Two skids carry a multirotor on the ground, 476 mm apart. Each is held at its middle in a foot with a through bore of 18.2 mm, 60 mm long, where it is bonded and crossed by one M3 bolt at the centre. Bought rubber caps for 18 mm tube go over the ends. They cover the last 16 mm, add 4 mm to each end, and stand on the ground. They are 26 mm across and the foot is 24.

The aircraft should stand on points at least 400 mm apart, fore and aft, and it travels in a case 550 mm deep. In a hard landing each skid takes 190 N, on a stony floor perhaps all on one end. The skid should give a little and soften the blow for the scanner above. It lies in water and grit. We build 40 a year.

The skid is also a spring, so I don't want the stiffest tube. Wound glass-epoxy, 18 mm outside with a 1 mm wall, has about 20 GPa. With 95 N on each end, the free 182 mm from foot to cap bends 95 x 182^3 / (3 x 20,000 x 1,936) = 4.9 mm. The same tube in aluminium would give only 1.4. With caps 26 mm across, the foot touches a flat floor after 1 mm, which the aircraft's weight alone takes up. The spring then works only on uneven ground, and the blow of a hard landing on a flat floor passes the skid almost unsoftened. So I ask the landing gear's designer for caps 36 mm across, with the same bore and length: the foot then hangs (36 - 24) / 2 = 6 mm clear, enough for the 4.9. They fit the skid as it is, and the aircraft stands 5 mm higher on them.

Stress at the foot's edge is 95 x 182 / 215 = 80 MPa, and 161 if one end takes everything. The tube should stand about 250. It doesn't rust or stay bent.

At 436 mm long the caps' middles stand 424 mm apart, and the skid measures 444 over the caps, which fits the case. It is sawn from stock tube. A 3.2 mm hole through both walls at the middle takes the cross bolt; the foot surrounds it there, away from the highest bending.

The part in CadQuery (millimetres):

```python
"""Skid."""

import cadquery as cq

M3_CLOSE = 3.2
GRP_WALL = 1  # wound glass-epoxy
SKID_D = 18
SKID_L = 436


def tube_of(d, bore, length):
    return cq.Workplane("XY").circle(d / 2).circle(bore / 2).extrude(length)


d = SKID_D
wall = GRP_WALL
length = SKID_L
z = SKID_L / 2

cross_hole = (
    cq.Workplane("YZ", origin=(0, 0, z))
    .circle(M3_CLOSE / 2)
    .extrude(d, both=True)
)

result = tube_of(d, d - 2 * wall, length).cut(cross_hole)
```
